The back of a toy puppy's head holds speaker and ears and ties the head to the body. Positions are (x, y, z) in mm: from the middle, toward the back, up.

- Face shell: joins at y = 5 with a lip 1.2 mm high. Its bosses end at y = -17, at x, z = ±17, 101 and ±28, 57, for 2 x 8 mm screws.
- Crest: a 2 mm screw from behind, its head at (0, 6.2, 98.6).
- Body: a hump that slopes at 68 degrees under the nape. Two 2 x 6 mm screws, heads at (±16, 29.5, 63).
- Speaker: 27 mm, rim 2 mm thick, facing back at (0, 23.5, 80). A microphone inside must hear a clap.
- Ears: each has a peg of 6 x 5 mm through (±29.3, 14.2, 101.6), along (±0.44, 0.68, 0.58), 3 mm long, with a pilot hole for a 2 mm screw with an 8 mm head. A child will pull at them, and they must survive a 0.9 m drop.

One for each toy, 100,000 a year.

The screws that close the head are driven from behind, so this shell becomes the one with the wells. I mould it in ABS, 2 mm thick, to match the face.

The face's bosses end 22 mm ahead of the seam. Tubes reach forward to them from the back wall, with 1.5 mm of floor under each screw's head. That way short 8 mm screws are enough. Shorter tubes of the same kind serve crest and nape.

The speaker lies in a ring of 27.3 mm bore. Two screws beside it, 16.2 mm from the centre, have heads of 8 mm that overlap the rim by 1.3 mm. Bosses that end level with the rim, at y = 21.5, would stop the heads there with no nip, and a rim slightly under 2 mm would rattle. So these bosses end 0.2 mm deeper, at y = 21.7, and the heads clamp the rim as long as it is over 1.8 mm thick. Behind it are 19 holes of 1.8 mm. Two groups of seven at the sides let a clap in, away from the speaker.

Each ear's peg enters a rectangular hole, so the ear can't turn. Inside, a thick pad with a flat face takes the wide screw head square to the peg. Underneath, the shell is cut to the hump with 0.5 mm of gap at its sides and top, and 0.33 mm at its slope.

The part in CadQuery (millimetres):

```python
"""Rear head shell. Carries the speaker and both ears, and is screwed to the torso's hump."""

import math
import cadquery as cq

WALL, THIN = 2.0, 1.5  # large shells; limbs and inner walls
DRAFT, PIN_DRAFT = 1.0, 0.7
PLAY = 0.1  # half of it lies on each side of an ear's peg
LIP = 1.2  # height of the stepped lip between two shells
SHORT = 6
WASHER_HEAD = 8
PILOT, CLEAR, WELL, BOSS = 1.6, 2.3, 4.6, 4.2
WELL_OUT = WELL + 2.6
HEAD_SEAM, HEAD_FLOOR = 5, 38  # y of the seam, z of the flat under the chin
HEAD_SPANS = (42.4, (-45.2, HEAD_SEAM, 34.5), (33, 67, 115.2))
HEAD_FULLNESS = (2.06, (2.5, 1.8), (2.5, 2.7))
CHEEK_TUFTS = [((16, 30, 44.2), (-9, HEAD_SEAM + 0.5, 17), (48, 58, 68), (1.8, 2, 1.8)),
               ((16, 29, 41.5), (-15, HEAD_SEAM + 1, 15), (42, 50.5, 58), (2, (3.5, 2), 2))]
HEAD_SCREWS = [(17, 101), (28, 57)]
HEAD_BOSS_END = -17
EYE_CENTRE = (29, -27.7, 83.2)
EYE_OUT = 51
EYE_UP = 14
MASK_FIELD = 1.15
SOCKET_AT, SOCKET_TILT = (34.2, HEAD_SEAM, 100), 49  # the raised socket before each ear
SOCKET_PAD, PAD_HEIGHT, SOCKET_BUMP = (12, 10), 0.4, (7, (-6.5, 0, 6), (-1.8, -0.8, 3))
EAR_CENTRE, EAR_OUT, EAR_UP, EAR_ROLL = (37.4, 8.7, 106.5), 47, 13.5, 31
EAR_PEG, EAR_PEG_AT, EAR_PEG_TURN, EAR_PEG_LENGTH = (6, 5), (0, -2.9, -10.5), 22, 3  # rectangular peg, in the ear's frame
CREST_SCREW = (0, 4.7 + THIN, 98.6)
SPEAKER_AT, SPEAKER_D, SPEAKER_RIM, SPEAKER_SCREW = (0, 23.5, 80), 27, 2, 16.2
SOUND_HOLE, GRILLE = 1.8, [(4, 6), (8, 12)]  # diameter of a hole; radius and number of each ring of the speaker's holes, round one in the middle
CLAP_AT, CLAP_HOLES = (24, 72), (3, 6)  # x and z; radius and number of the ring of holes, round one in the middle, that let a clap reach the microphone
NAPE_SCREW = (16, 29.5, 63)
TORSO_SEAM = 33
BARREL = (29.5, (-1, 30, 82), (10.5, TORSO_SEAM, 61.5), (2.3, (3, 1.5), (2.9, 2)))
CHEST = (24.5, (-8.3, 12, 36), (11, TORSO_SEAM, 58), (2.2, 2.6, (2.2, 2.5)))
BELLY = (19.5, (7, 42, 72.5), (11, TORSO_SEAM, 42), (5, (4, 6), (6, 2)))  # round the cells
LID_Z, HUMP_Y, HUMP_SLOPE = HEAD_FLOOR - 0.15, 8.2, 68  # the flat and the slope under the head
Y = cq.Vector(0, 1, 0)


class Form:
    """A sculpted body. outside(x, y, z, grow) is zero on its skin when it is made larger by grow."""

    def __init__(self, outside, spans, axis, count):
        self.outside, self.spans, self.axis, self.count = outside, spans, axis, count


def egg(x, y, z, fullness=(2, 2, 2), axis=0, count=32):
    """A rounded body from its spans (low, widest, high), or half widths. Fullness 2 is an ellipse and 6 nearly
    square; a pair gives the low and the high side. It is lofted along axis."""
    spans = [s if isinstance(s, tuple) else (-s, 0, s) for s in (x, y, z)]
    powers = [n if isinstance(n, tuple) else (n, n) for n in fullness]
    size, root = min(high - low for low, _, high in spans) / 2, 1 / max(map(max, powers))

    def outside(x, y, z, grow):
        total = 0
        for v, (low, mid, high), (under, over) in zip((x, y, z), spans, powers):
            total += ((mid - v) / (mid - low + grow)) ** under if v < mid else ((v - mid) / (high - mid + grow)) ** over
        return (total ** root - 1) * size

    return Form(outside, spans, axis, count)


def soft_max(a, b, radius):
    return max(a, b) + max(1 - abs(a - b) / radius, 0) ** 3 * radius / 6


def blend(main, other, radius):
    """The main body with another one blended in, on both sides."""
    return Form(lambda x, y, z, grow: -soft_max(-main.outside(x, y, z, grow), -other.outside(abs(x), y, z, grow), radius),
                main.spans, main.axis, main.count)


def facet(main, point, way, radius):
    """The main body flattened to the plane through a point and square to way, on both sides, with a soft edge."""
    (a, b, c), d = way.toTuple(), way.dot(point)
    return Form(lambda x, y, z, grow: soft_max(main.outside(x, y, z, grow), a * abs(x) + b * y + c * z - d - grow, radius),
                main.spans, main.axis, main.count)


def spot(form, grow, tilt, turn):
    """The point of the skin that lies in a direction from the body's centre."""
    way = [math.sin(tilt) * math.cos(turn), math.sin(tilt) * math.sin(turn)]
    way[form.axis:form.axis] = [math.cos(tilt)]
    way = [w * ((high - low) / 2 + w * ((high + low) / 2 - mid) / 2) for w, (low, mid, high) in zip(way, form.spans)]
    near, far = 0, 3
    for _ in range(19):
        point = [span[1] + (near + far) / 2 * w for span, w in zip(form.spans, way)]
        near, far = (near, (near + far) / 2) if form.outside(*point, grow) > 0 else ((near + far) / 2, far)
    return cq.Vector(*point)


def loop(points):
    edge = cq.Edge.makeSpline(points, periodic=True, parameters=list(range(len(points) + 1)))
    return cq.Wire.assembleEdges([edge])


def ring(form, grow, tilt):
    """The points of one section of the body."""
    return [spot(form, grow, tilt, math.pi * (1 + (2 * k + 1) / form.count)) for k in range(form.count)]


def girdle(form, grow=0.0, tilt=math.pi / 2):
    """One section of the body; without a tilt the widest, where its shells part."""
    return loop(ring(form, grow, tilt))


def tip(form, grow, tilt, beside):
    """The tiny flat section that closes the body at an end, shaped like the section beside it."""
    end = spot(form, grow, tilt, 0).toTuple()
    points = []
    for point in ring(form, grow, beside):
        place = [e + (p - e) / 10 for e, p in zip(end, point.toTuple())]
        place[form.axis] = end[form.axis]
        points.append(cq.Vector(*place))
    return loop(points)


def skin(form, grow=0.0):
    """The body, lofted through its sections. A negative grow gives the room inside its wall."""
    last = form.count // 2
    tilts = [math.pi * k / last for k in (0.15, 0.5, *range(1, last), last - 0.5, last - 0.15)]
    sections = [girdle(form, grow, tilt) for tilt in tilts]
    start, end = tip(form, grow, 0, tilts[0]), tip(form, grow, math.pi, tilts[-1])
    return cq.Workplane(obj=cq.Solid.makeLoft([start, *sections, end]))


def heading(out, up=0):
    """A direction, turned from the nose toward the left side, and raised."""
    a, b = math.radians(out), math.radians(up)
    return cq.Vector(math.sin(a) * math.cos(b), -math.cos(a) * math.cos(b), math.sin(b))


def both(*points):
    """Points of the left side, and their twins on the right."""
    return [(side * x, y, z) for x, y, z in points for side in (1, -1)]


def pegs(points, way, d, length, draft=DRAFT):
    """Bosses, pins or holes: d across at each point, and wider by the draft along way."""
    end = d / 2 + length * math.tan(math.radians(draft))
    return cq.Workplane().newObject([cq.Solid.makeCone(d / 2, end, length, cq.Vector(*p), way) for p in points])


def bore(points, steps):
    """Stepped holes along y; each step is a diameter and how far from the point it lies."""
    profile = [(0, steps[0][1]), *((d / 2, y) for d, y in steps), (0, steps[-1][1])]
    hole = cq.Workplane("XY").polyline(profile).close().revolve(360, (0, 0, 0), (0, 1, 0))
    return cq.Workplane().newObject([hole.translate(p).val() for p in points])


def pilots(points, depth):
    """Cored holes for tapping screws, with a lead-in."""
    mouth, taper = PILOT + 0.08, 2 * math.tan(math.radians(PIN_DRAFT))
    return bore(points, [(CLEAR, 0), (mouth, (CLEAR - mouth) / 2), (mouth - depth * taper, depth)])


def wells(points, depth):
    """Wells that open along y from where the heads bear, and the holes through their floors."""
    return bore(points, [(CLEAR, -THIN - 0.05), (CLEAR, 0), (WELL, 0), (WELL + 2 * depth * math.tan(math.radians(DRAFT)), depth)])


EYE_WAY = heading(EYE_OUT, EYE_UP)
EAR = cq.Plane(EAR_CENTRE, heading(EAR_OUT + 90), heading(EAR_OUT, EAR_UP)).rotated((0, 0, -EAR_ROLL))
SOCKET = cq.Plane(SOCKET_AT, heading(90, -SOCKET_TILT), heading(90, 90 - SOCKET_TILT))
EAR_WAY = EAR.rotated((0, 0, -EAR_PEG_TURN)).yDir
EAR_ROOT = cq.Plane(EAR.toWorldCoords(EAR_PEG_AT), Y - EAR_WAY * EAR_WAY.dot(Y), EAR_WAY)
EAR_SCREW = EAR_ROOT.origin - EAR_WAY * (EAR_PEG_LENGTH + 0.05)
HEAD = egg(*HEAD_SPANS, HEAD_FULLNESS, axis=1, count=72)
for tuft in CHEEK_TUFTS:
    HEAD = blend(HEAD, egg(*tuft), 1.5)
HEAD = facet(HEAD, cq.Vector(*EYE_CENTRE) - EYE_WAY * MASK_FIELD, EYE_WAY, 4)
HEAD = facet(HEAD, cq.Vector(0, HEAD_SEAM + 3, HEAD_FLOOR), heading(0, DRAFT - 90), 2)
TORSO = blend(blend(egg(*BARREL, axis=2, count=56), egg(*CHEST), 2), egg(*BELLY), 2)
BUMP_FORM = egg(*SOCKET_BUMP, axis=1)


def socket():
    """The pad and the bump from which the left ear rises."""
    pad = (
        cq.Workplane(SOCKET).workplane(offset=-6).ellipse(*SOCKET_PAD).extrude(12)
        .intersect(cq.Workplane(SOCKET).center(0, 3 - 10).box(30, 20, 20))
        .intersect(skin(HEAD, PAD_HEIGHT))
    )
    bump = skin(BUMP_FORM).val().moved(cq.Location(SOCKET))
    return pad.union(cq.Workplane(obj=bump))


def head_half():
    """The head's outside, behind the seam."""
    behind = cq.Workplane().box(120, 60 - HEAD_SEAM, 110, centered=False).translate((-60, HEAD_SEAM, 20))
    return skin(HEAD).union(socket().mirror("YZ", union=True)).intersect(behind)


def torso_outside(grow=0.0):
    """The torso, with the flat and the slope over which the head sits."""
    run = 1 / math.tan(math.radians(HUMP_SLOPE))
    y, z = HUMP_Y - grow * math.tan(math.radians(HUMP_SLOPE / 2)), LID_Z + min(grow, 0.05)
    above = (
        cq.Workplane("YZ", origin=(-40, 0, 0))
        .polyline([(-30, z), (y, z), (y + 40 * run, z + 40), (-30, z + 40)]).close()
        .extrude(80)
    )
    return skin(TORSO, grow).cut(above)


def sound_holes(centre, rings):
    """A hole in the middle and rings of holes round it."""
    holes = cq.Workplane(cq.Plane(centre, (0, 0, 1), (0, 1, 0))).circle(SOUND_HOLE / 2)
    for radius, number in rings:
        holes = holes.polarArray(radius, 0, 360, number).circle(SOUND_HOLE / 2)
    return holes.extrude(15)


heads = [*both(*((x, HEAD_BOSS_END + THIN, z) for x, z in HEAD_SCREWS), NAPE_SCREW), CREST_SCREW]
x, y, z = SPEAKER_AT
speaker_bosses = both((SPEAKER_SCREW, y - SPEAKER_RIM + 0.2, z))  # they end deeper than the rim, so that the heads clamp it
ear_pad = cq.Workplane(obj=cq.Solid.makeLoft(
    [cq.Wire.makeCircle(WASHER_HEAD / 2 + 1.3 + rise / 20, EAR_SCREW + Y * rise, -EAR_WAY) for rise in (0, 8)], True))
spot_face = cq.Workplane(obj=cq.Solid.extrudeLinear(
    cq.Face.makeFromWires(cq.Wire.makeCircle(WASHER_HEAD / 2 + 0.3, EAR_SCREW, -EAR_WAY)), Y * -6))
ear_peg = (
    cq.Workplane(EAR_ROOT).workplane(offset=-4)
    .box(EAR_PEG[0] + PLAY, EAR_PEG[1] + PLAY, 7, centered=(True, True, False))
)
speaker_ring = (
    pegs([(x, y - SPEAKER_RIM + 0.3, z)], Y, SPEAKER_D + 2.8, 15)
    .cut(pegs([SPEAKER_AT], -Y, SPEAKER_D + 0.3, SPEAKER_RIM))
    .cut(pegs([SPEAKER_AT], Y, SPEAKER_D - 1.6, 15, draft=-DRAFT))
    .union(pegs(speaker_bosses, Y, BOSS + 0.4, 13))
)
room = skin(HEAD, -WALL).cut(speaker_ring).cut(ear_pad).cut(ear_pad.mirror("YZ"))
tubes = skin(HEAD, -WALL / 2).intersect(pegs([(px, py - THIN, pz) for px, py, pz in heads], Y, WELL_OUT, 50))

# the groove for the other shell's stepped lip
groove = cq.Workplane(obj=cq.Solid.extrudeLinear(
    cq.Face.makeFromWires(girdle(HEAD, -WALL / 2 + 0.04)), Y * (LIP + 0.15)))

shell = (
    head_half()
    .cut(groove)
    .cut(room)
    .union(tubes)
    .cut(torso_outside(0.5))
    .cut(wells(heads, 50))
    .cut(pilots(speaker_bosses, SHORT + 0.6))
)
for tool in (ear_peg, spot_face):
    shell = shell.cut(tool).cut(tool.mirror("YZ"))
for centre, rings in ((SPEAKER_AT, GRILLE), *((p, [CLAP_HOLES]) for p in both((CLAP_AT[0], y, CLAP_AT[1])))):
    shell = shell.cut(sound_holes(centre, rings))

result = shell
```
